Carries a foam toy quadcopter's motors, electronics and battery. Millimetres; ground z = 0 under the rotors' middle, nose −y.

- Motors: 7 × 16 cans, shafts up, at (±46.5, 0) and (0, ±50), tops z = 21, inside 47 ducts. Leads 0.6, plugs 4.3 × 3.2.
- Motor caps: hook at z = 16.5, inner faces 9.3 apart.
- Foam seats at z = 23, one way round.
- Cover posts: (±10.7, ±21.2, 23).
- Board: 32 × 36 × 0.8, underside z = 19.7, each long side notched 5.5 × 2.5 at y = 0 for a motor's plug, grommets in holes (8, ±15), (−8, 15), (−10.5, −15). Beneath it: switch (−14, 9.5), lamps (±14, −9.5), barometer pad 6 × 6 (5.5, −6.5).
- Battery holder: 23.4 × 43.4, rim z = 14.5, ears (14, −17.5), (−14, 17.5) seated at z = 11.5, two 1.3 leads out aft at x = −6.5, z = 11.5.
- Battery socket: 3.6 × 5.6 × 6, x = 14.5, z = 11.3, mouth aft y = 19.2.
- Screws: tapping 1.4; 6 long through 1.2 of cover post or holder ear; 5 long with 4.8 washer heads for the board, at (8, −15) and (−8, 15).
- Loads: motor 3 N down, 0.22 N up; cell 11 N down, sideways or forward.
- 100,000 yearly.

One PP moulding keeps the four motors true to each other without joints; PP is light and takes knocks.

The tray is 36 × 44 mm with 0.8 mm walls. A rim stiffens it and seats the foam, and a lobe on the rim fixes which way round it goes.

One arm runs to each pod: a channel 4.2 wide and 4 high, open below so that leads press in. At its neck 3 N × 16 mm on about 4.4 mm³ gives 11 MPa, a third of yield. The arm widens to 8.2 mm and gains gussets at the tray.

Motors enter from below and stop under a 1 mm lid, which takes the thrust. Six drafted ribs, 6.8 mm across at the top, crush on the can. Lugs outside hold the cap.

Ribbed posts carry the grommets, with spigots for the screws to tighten on. The battery socket presses into a sump, whose slotted rear wall takes the plug's pull. Two hanging bosses locate the holder.

The part in CadQuery (millimetres):

```python
"""Frame."""

import math
import cadquery as cq

ROTOR_X, ROTOR_Y = 46.5, 50
ROTORS = {"nose": (-90, ROTOR_Y, -1, -17), "left": (0, ROTOR_X, 1, 13), "tail": (90, ROTOR_Y, -1, -22), "right": (180, ROTOR_X, 1, -21)}
DUCT_D = 47
PARTING = 23
POCKET_GAP = 0.3
SCREW_X = 10.7
SCREW_Y = 21.2
COVER_SCREWS = [(sx * SCREW_X, sy * SCREW_Y) for sx in (-1, 1) for sy in (-1, 1)]
POST_FLOOR = 1.2
SCREW_L = 6
BOARD_SCREW_L = 5
SCREW_FLANGE_D = 4.8
PILOT_D = 1.12
BOSS_D = 3.4
TIP_ROOM = 0.6
LEAD_IN = 0.3
WALL, DRAFT = 1, 0.6
TRAY_W, TRAY_L, TRAY_R, TRAY_WALL, TRAY_BOTTOM, TRAY_TOP = 36, 44, 4, 0.8, 14.5, PARTING
TRAY_WINDOWS = [(0, 3.5, 16, 10), (-4, -8, 8, 9)]  # x, y, width, length
TRAY_FLOOR = TRAY_BOTTOM + TRAY_WALL
RIM_W, RIM_T = 1.1, 1.4  # a flange that takes the arms' pull and seats the foam
KEY_AT, KEY_D = (18.5, -22), 9  # a lobe on that flange: the frame enters the foam one way round only
ARM_W, ARM_H, ARM_WEB, TAB_W = 4.2, 4, 1.3, 8.2
ARM_KNEE, ARM_NECK, ARM_BROW, ARM_GUSSET, ARM_ROOT = 8.5, 16, 18.5, 24, 29  # from the rotor's axis
ARM_LOW, ARM_BEND_R = 16.5, 6
GROOVE_FROM, GROOVE_W, GROOVE_DEPTH = 6.5, 1.2, 0.4  # along the arm's back, up to its neck
NIB_L, NIB_H = 2.5, 2.5  # on each arm, against the duct's wall
KEEPERS, KEEPER_D, KEEPER_GAP = (7, 15), 1.2, 1.1  # ribs with pointed ends, between which the two leads are pressed up into the arm
PLUG_WAY_W, PLUG_WAY_L = 5.2, 4  # at each arm a motor's plug passes straight up through the tray, beside the board
POD_D, POD_TOP, POD_BOTTOM, POD_EYE = 9.1, 22, 7.2, 3
POD_BORE, GRIP_D, GRIP_RIB = 7.1, 6.8, 0.6  # under the lid; the sharp crests of six drafted ribs crush on the top 8 of a 7 mm motor can
POD_RIB_D, POD_RIB_AT, POD_HOLE_D, POD_HOLE_DEPTH = 3, 3.8, 1.4, 4
SLIT_W, SLIT_H = 1, 6.5  # lets the pod give
LUG_W, LUG_OUT, LUG_H = 2.2, 0.7, 3  # on each side of a pod, flat on top and ramped underneath
MOTOR_Z = POD_TOP - WALL
BOARD_W = 32
BOARD_L = 36
BOARD_T = 0.8
BOARD_Z = 19.7
BOARD_NOTCH_DEPTH = 2.5
MOUNT_X = 8
MOUNT_Y = 15
MOUNT_KEY = 2.5  # one post stands aside, so that the board goes in one way round only
BOARD_SCREWS, BOARD_PINS = [(MOUNT_X, -MOUNT_Y), (-MOUNT_X, MOUNT_Y)], [(MOUNT_X, MOUNT_Y), (-MOUNT_X - MOUNT_KEY, -MOUNT_Y)]
GROMMET_LIP = 1.3
GROMMET_SQUEEZE = 0.2
SPIGOT_D = 2.8
GROMMET_SEAT, SPIGOT_TOP = BOARD_Z - GROMMET_LIP + GROMMET_SQUEEZE, BOARD_Z + BOARD_T + GROMMET_LIP - GROMMET_SQUEEZE
SIDE_X, SIDE_Y = 14, 9.5  # switch and lamps stand under the board, either side of the cell
SWITCH_AT, LAMPS, LAMP_WINDOW_D = (-SIDE_X, SIDE_Y), [(SIDE_X, -SIDE_Y), (-SIDE_X, -SIDE_Y)], 3.5
BARO_AT = (5.5, -6.5)
PAD_W = 6
PAD_R = 1
PAD_FENCE_T = 0.8
PAD_FENCE_H = 2
POWER_WIRE = 1.3
POWER_PITCH = 2
POWER_W = 5.6
POWER_T = 3.6
POWER_WALL = 0.5
POWER_SOCKET_L = 6
POWER_GAP = 0.4  # between the battery plug's grip and the tray's underside
POWER_X, POWER_MOUTH, POWER_Z, POWER_BEND_R, LEAD_SLOT = 14.5, 19.2, TRAY_BOTTOM - POWER_GAP - POWER_W / 2, 3 * POWER_WIRE, 1.8
POWER_PADS = [(POWER_X, POWER_MOUTH - POWER_SOCKET_L - POWER_BEND_R - n * POWER_PITCH) for n in (0, 1)]  # where the battery socket's leads enter the board, plus first
SUMP_FROM, SUMP_GRIP = POWER_PADS[1][1] - LEAD_SLOT / 2, 0.1  # the drafted seat is so much narrower than the socket at its floor
SLIDE_SWITCH_L = 8.5  # body length along the travel
SLIDE_SWITCH_W = 3.7  # body width
CELL_L = 40
CELL_GAP = 0.8
HOLDER_WALL = 0.9
HOLDER_L = CELL_L + 2 * (CELL_GAP + HOLDER_WALL)
EAR_X = 14
EAR_Y = 17.5
PILOT_L = 3
PILOT_PLAY = 0.1
PILOT_LEAD = 0.5
HOLDER_SCREWS, EAR_SEAT = [(EAR_X, -EAR_Y), (-EAR_X, EAR_Y)], TRAY_BOTTOM - PILOT_L
CORD_X, CORD_Z, CORD_GAP = -6.5, 11.5, 1.1  # a tongue of the tray clamps the cell's leads in a notch of the holder
CORD_W = 2 * POWER_WIRE + 0.2


def tan(degrees):
    return math.tan(math.radians(degrees))


def both_sides(points):
    """A half outline and its mirror image, as one loop."""
    return [*points, *[(-x, v) for x, v in reversed(points) if x]]


def rotor_place(name):
    """On a rotor's axis at the floor, +x along its arm toward the middle."""
    way, reach = ROTORS[name][:2]
    return cq.Location((0, 0, 0), (0, 0, 1), way) * cq.Location((reach, 0, 0), (0, 0, 1), 180)


def board_edge(name):
    """From the middle to the board's edge, along an arm."""
    return BOARD_L / 2 if ROTORS[name][0] % 180 else BOARD_W / 2 - BOARD_NOTCH_DEPTH


PODS = [rotor_place(name) for name in ROTORS]


def side_prism(points, width):
    """A side view (x, z), given a width that lies evenly about the middle."""
    return cq.Workplane("XZ", origin=(0, width / 2, 0)).polyline(points).close().extrude(width)


def under_arm(drop, width, start=-POD_D, end=ARM_ROOT + 2):
    """All that lies more than drop below the top of an arm, which bends down from the tray to its pod."""
    points = [(start, -5), (end, -5), (end, TRAY_TOP - drop), (ARM_BROW, TRAY_TOP - drop), (ARM_KNEE, ARM_LOW - drop), (start, ARM_LOW - drop)]
    return (
        side_prism(points, width)
        .edges("|Y")
        .filter(lambda e: ARM_KNEE - 1 < e.Center().x < ARM_BROW + 1)
        .fillet(ARM_BEND_R)
    )


def arm_prism(inset, start, end, taper):
    """An arm's plan, wide at the tray and slim at the pod, drawn in by inset and carried down with draft."""
    neck, tab = ARM_W / 2 - inset, TAB_W / 2 - inset
    mitre = math.tan(math.atan2(tab - neck, ARM_BROW - ARM_NECK) / 2)

    def outline(d):
        half = [
            (start + d, neck - d),
            (ARM_NECK + inset / 2 + d * mitre, neck - d),
            (ARM_BROW + inset / 2 + d * mitre, tab - d),
            (end - d, tab - d),
        ]
        return [*[(x, -y) for x, y in half], *reversed(half)]

    return (
        cq.Workplane("XY", origin=(0, 0, TRAY_TOP))
        .polyline(outline(0))
        .close()
        .workplane(offset=-TRAY_TOP)
        .polyline(outline(TRAY_TOP * tan(taper)))
        .close()
        .loft(ruled=True)
    )


def keeper(x):
    """A rib in the arm's channel, x from the rotor's axis; its pointed end leads the wires in from below."""
    foot = ARM_LOW - ARM_H + max(x - ARM_KNEE, 0) * (TRAY_TOP - ARM_LOW) / (ARM_BROW - ARM_KNEE)
    return turned((0, foot), (KEEPER_D / 4, foot), (KEEPER_D / 2, foot + KEEPER_D), (KEEPER_D / 2, TRAY_TOP), (0, TRAY_TOP))


def arm_channel():
    """The leads' way, open from below all along: a slit in the pod, the underside of the arm, and a slot in the tray's wall."""
    channel = arm_prism(WALL + 0.1, POD_BORE / 4, ARM_ROOT + 1, -DRAFT).intersect(under_arm(ARM_WEB, 2 * TAB_W))
    aside = (KEEPER_GAP + KEEPER_D) / 2
    for x in KEEPERS:
        channel = channel.cut(placed(keeper(x), [(x, -aside), (x, aside)]))
    return channel


def arm_groove():
    return (
        cq.Workplane("XY", origin=((GROOVE_FROM + ARM_NECK) / 2, 0, 0))
        .slot2D(ARM_NECK - GROOVE_FROM + GROOVE_W, GROOVE_W)
        .extrude(TRAY_TOP + 1)
        .cut(under_arm(GROOVE_DEPTH, TAB_W))
    )


def pod_bore():
    """The motor is pressed in from below, between the ribs, and stops under the pod's lid, which takes the thrust."""
    r, eye, mouth = POD_BORE / 2, POD_EYE / 2, POD_BOTTOM + LEAD_IN
    wide = r + (MOTOR_Z - mouth) * tan(DRAFT)
    bore = turned((0, POD_BOTTOM), (wide + LEAD_IN / 2, POD_BOTTOM), (wide, mouth), (r, MOTOR_Z), (eye + LEAD_IN / 2, MOTOR_Z), (eye, POD_TOP), (0, POD_TOP))
    ribs = (
        cq.Workplane("XY", origin=(0, 0, MOTOR_Z))
        .polarArray(GRIP_D / 2 + GRIP_RIB, 30, 360, 6)
        .polygon(6, 2 * GRIP_RIB)
        .extrude(POD_BOTTOM - MOTOR_Z, taper=DRAFT)
    )
    return bore.cut(ribs)


def at_pod_ribs(part):
    """A copy of the part at each of a pod's four ribs."""
    return cq.Workplane("XY").polarArray(POD_RIB_AT, 45, 360, 4).eachpoint(lambda place: part.val().moved(place))


def pod_holes():
    """The room in the tops of the four ribs."""
    return at_pod_ribs(cone(POD_TOP, POD_HOLE_D / 2, POD_HOLE_DEPTH))


def drafted(diameter, z):
    """The radius at the height z of a round of the pod or its cap, which has that diameter where the arm meets it."""
    return diameter / 2 - abs(z - ARM_LOW) * tan(DRAFT)


def waisted(diameter):
    """An upright round of the pod."""
    return turned((0, POD_BOTTOM), *[(drafted(diameter, z), z) for z in (POD_BOTTOM, ARM_LOW, POD_TOP)], (0, POD_TOP))


def pod_slit():
    return (
        cq.Workplane("YZ")
        .polyline(both_sides([(SLIT_W / 2 + LEAD_IN, POD_BOTTOM), (SLIT_W / 2, POD_BOTTOM + SLIT_H)]))
        .close()
        .extrude(-POD_D)
        .edges("|X and >Z")
        .fillet(0.4 * SLIT_W)
    )


def pod_lugs():
    root, tip = POD_D / 2 - WALL / 2, POD_D / 2 + LUG_OUT
    ramps = (
        cq.Workplane("YZ", origin=(-LUG_W, 0, 0))
        .polyline(both_sides([(root, ARM_LOW - LUG_H), (tip, ARM_LOW - LUG_H / 4), (tip, ARM_LOW)]))
        .close()
        .extrude(2 * LUG_W)
    )
    return cq.Workplane("XY", origin=(0, 0, ARM_LOW)).rect(LUG_W, 2 * tip).extrude(-LUG_H, taper=DRAFT).intersect(ramps)


def arm_and_pod():
    wall = DUCT_D / 2 - POCKET_GAP
    return (
        arm_prism(0, POD_RIB_AT, ARM_ROOT, DRAFT)
        .intersect(under_arm(0, 2 * TAB_W))
        .cut(under_arm(ARM_H, 2 * TAB_W, end=ARM_GUSSET))
        # the flanges deepen into gussets at the tray
        .cut(side_prism([(ARM_GUSSET, 0), (ARM_ROOT, 0), (ARM_ROOT, TRAY_FLOOR), (ARM_GUSSET, TRAY_TOP - ARM_H)], 2 * TAB_W))
        .cut(arm_groove())
        .union(side_prism([(wall - NIB_L, TRAY_TOP), (wall, TRAY_TOP), (wall, TRAY_TOP + NIB_H), (wall - WALL, TRAY_TOP + NIB_H)], ARM_WEB))
        .union(waisted(POD_D))
        .union(at_pod_ribs(waisted(POD_RIB_D).rotate((0, 0, 0), (0, 0, 1), 180)))
        .union(pod_lugs())
        .cut(pod_bore())
        .cut(pod_holes())
        .cut(pod_slit())
    )


def tray_room():
    """The inside of the tray, less the cover's screw bosses."""
    deep = TRAY_TOP - TRAY_FLOOR
    return (
        rounded((0, 0, TRAY_TOP), TRAY_W - 2 * TRAY_WALL, TRAY_L - 2 * TRAY_WALL, TRAY_R - TRAY_WALL, -deep, DRAFT)
        .faces("<Z")
        .edges()
        .fillet(TRAY_WALL / 2)
        .cut(placed(cone(TRAY_TOP, BOSS_D / 2, deep, -DRAFT), COVER_SCREWS))
    )


def pilot_holes():
    """For the four cover screws and in the four board posts, each with a lead-in."""
    holes = cq.Workplane("XY")
    for places, top, inside in ((COVER_SCREWS, TRAY_TOP, SCREW_L - POST_FLOOR), (BOARD_SCREWS + BOARD_PINS, SPIGOT_TOP, BOARD_SCREW_L)):
        hole = cone(top, PILOT_D / 2, inside + TIP_ROOM).union(cone(top, PILOT_D / 2 + LEAD_IN, LEAD_IN + 0.1, 45))
        holes = holes.union(placed(hole, places))
    return holes


def board_post():
    """A grommet sits on four ribs; the spigot runs through it, so that the screw's flange tightens on plastic."""
    high = GROMMET_SEAT - TRAY_FLOOR
    spread = 2 * high * tan(DRAFT)
    rib = (
        cq.Workplane("XY", origin=(0, 0, TRAY_FLOOR))
        .rect(SCREW_FLANGE_D + spread, TRAY_WALL + spread)
        .extrude(high, taper=DRAFT)
    )
    return (
        cone(SPIGOT_TOP, SPIGOT_D / 2, SPIGOT_TOP - TRAY_FLOOR, -DRAFT)
        .faces(">Z")
        .edges()
        .chamfer(LEAD_IN / 2)
        .union(rib.rotate((0, 0, 0), (0, 0, 1), 45))
        .union(rib.rotate((0, 0, 0), (0, 0, 1), 135))
    )


def sump_room():
    """The battery socket's seat, a slot between the two ribs that back it, and the room in which its leads turn upward."""
    back, width, floor = POWER_MOUTH - POWER_SOCKET_L, POWER_T - SUMP_GRIP, POWER_Z - POWER_W / 2
    top = TRAY_FLOOR + WALL
    spread = 2 * (top - floor) * tan(DRAFT)
    room = cq.Workplane("XY")
    for start, end, wide in ((back, POWER_MOUTH, width), (back - 2 * TRAY_WALL, back + TRAY_WALL, LEAD_SLOT), (SUMP_FROM, back - TRAY_WALL, width)):
        room = room.union(
            cq.Workplane("XY", origin=(POWER_X, (start + end) / 2, top))
            .rect(wide + spread, end - start + spread)
            .extrude(floor - top, taper=DRAFT)
        )
    return room


def sump():
    """The socket is pressed in from above; the lips of a slot in the rear wall take the plug's pull."""
    bottom = POWER_Z - POWER_W / 2 - TRAY_WALL
    half, top = POWER_T / 2 - POWER_WALL + PILOT_PLAY, POWER_Z + POWER_W / 2 - POWER_WALL + 2 * PILOT_PLAY
    slot = (
        cq.Workplane("XZ", origin=(POWER_X, POWER_MOUTH, 0))
        .polyline(both_sides([(half + (top - bottom) * tan(DRAFT), bottom), (half, top)]))
        .close()
        .extrude(-TRAY_WALL)
    )
    return (
        rounded(
            (POWER_X, (SUMP_FROM + POWER_MOUTH) / 2, TRAY_BOTTOM),
            POWER_T + 2 * TRAY_WALL,
            POWER_MOUTH - SUMP_FROM + 2 * TRAY_WALL,
            TRAY_WALL,
            bottom - TRAY_BOTTOM,
            DRAFT,
        )
        .faces("<Z")
        .edges()
        .fillet(0.75 * TRAY_WALL)
        .cut(slot)
    )


def holder_boss():
    """Hangs under the tray: the pilot for an ear of the battery holder, and the thread of its screw."""
    r, hole = BOSS_D / 2, PILOT_D / 2
    return turned((hole + LEAD_IN / 2, EAR_SEAT), (r - PILOT_LEAD, EAR_SEAT), (r, EAR_SEAT + 1.5 * PILOT_LEAD), (r, TRAY_BOTTOM), (hole, TRAY_BOTTOM), (hole, EAR_SEAT + LEAD_IN))


def turned(*profile):
    """A round part from its half section (radius, z)."""
    return cq.Workplane("XZ").polyline(profile).close().revolve(360, (0, 0, 0), (0, 1, 0))


def cone(top, radius, length, taper=DRAFT):
    """A round that hangs from the height top, where it has that radius, and slims downward."""
    low = top - length
    return turned((0, low), (radius - length * tan(taper), low), (radius, top), (0, top))


def rounded(origin, width, length, radius, height, taper=0):
    """A block with rounded upright edges, drafted away from its origin."""
    outline = cq.Sketch().rect(width, length).vertices().fillet(radius)
    return cq.Workplane("XY", origin=origin).placeSketch(outline).extrude(height, taper=taper)


def placed(part, places):
    """A copy of the part at each place."""
    return cq.Workplane("XY").pushPoints(places).eachpoint(lambda place: part.val().moved(place))


deep = TRAY_TOP - TRAY_BOTTOM
frame = (
    rounded((0, 0, TRAY_TOP), TRAY_W, TRAY_L, TRAY_R, -deep, DRAFT)
    .union(rounded((0, 0, TRAY_TOP), TRAY_W + 2 * RIM_W, TRAY_L + 2 * RIM_W, TRAY_R + RIM_W, -RIM_T, DRAFT))
    .union(placed(cone(TRAY_TOP, KEY_D / 2, RIM_T), [KEY_AT]))
    .union(placed(cone(TRAY_TOP, BOSS_D / 2, deep), COVER_SCREWS))
    .union(placed(arm_and_pod(), PODS))
    .cut(placed(arm_channel(), PODS))
    .cut(tray_room())
    .union(sump())
    .cut(sump_room())
    .union(placed(holder_boss(), HOLDER_SCREWS))
)

# the cord grip's tongue, which also keys the holder
frame = frame.union(
    cq.Workplane("XY", origin=(CORD_X, (HOLDER_L - HOLDER_WALL) / 2, TRAY_BOTTOM))
    .rect(CORD_W - 2 * PILOT_PLAY, HOLDER_WALL)
    .extrude(-(TRAY_BOTTOM - CORD_Z - CORD_GAP / 2))
)

for name in ROTORS:
    frame = frame.cut(
        cq.Workplane("XY", origin=(board_edge(name) + PLUG_WAY_L / 2, 0, TRAY_BOTTOM))
        .rect(PLUG_WAY_L, PLUG_WAY_W)
        .extrude(deep)
        .rotate((0, 0, 0), (0, 0, 1), ROTORS[name][0])
    )

frame = frame.union(placed(board_post(), BOARD_SCREWS + BOARD_PINS)).cut(pilot_holes())

# a fence round the barometer's pad
pad_at = (*BARO_AT, TRAY_FLOOR)
frame = frame.union(
    rounded(pad_at, PAD_W + 2 * PAD_FENCE_T, PAD_W + 2 * PAD_FENCE_T, PAD_R + PAD_FENCE_T, PAD_FENCE_H)
    .cut(rounded(pad_at, PAD_W, PAD_W, PAD_R, PAD_FENCE_H))
)

# windows in the floor
frame = frame.cut(rounded((*SWITCH_AT, TRAY_BOTTOM), SLIDE_SWITCH_W + 0.6, SLIDE_SWITCH_L + 0.6, LEAD_IN, TRAY_WALL))
for x, y, width, length in TRAY_WINDOWS:
    frame = frame.cut(rounded((x, y, TRAY_BOTTOM), width, length, TRAY_R / 2, TRAY_WALL))
for places, diameter in ((LAMPS, LAMP_WINDOW_D), (HOLDER_SCREWS, PILOT_D)):
    frame = frame.cut(
        cq.Workplane("XY", origin=(0, 0, TRAY_BOTTOM)).pushPoints(places).circle(diameter / 2).extrude(TRAY_WALL)
    )

result = frame
```
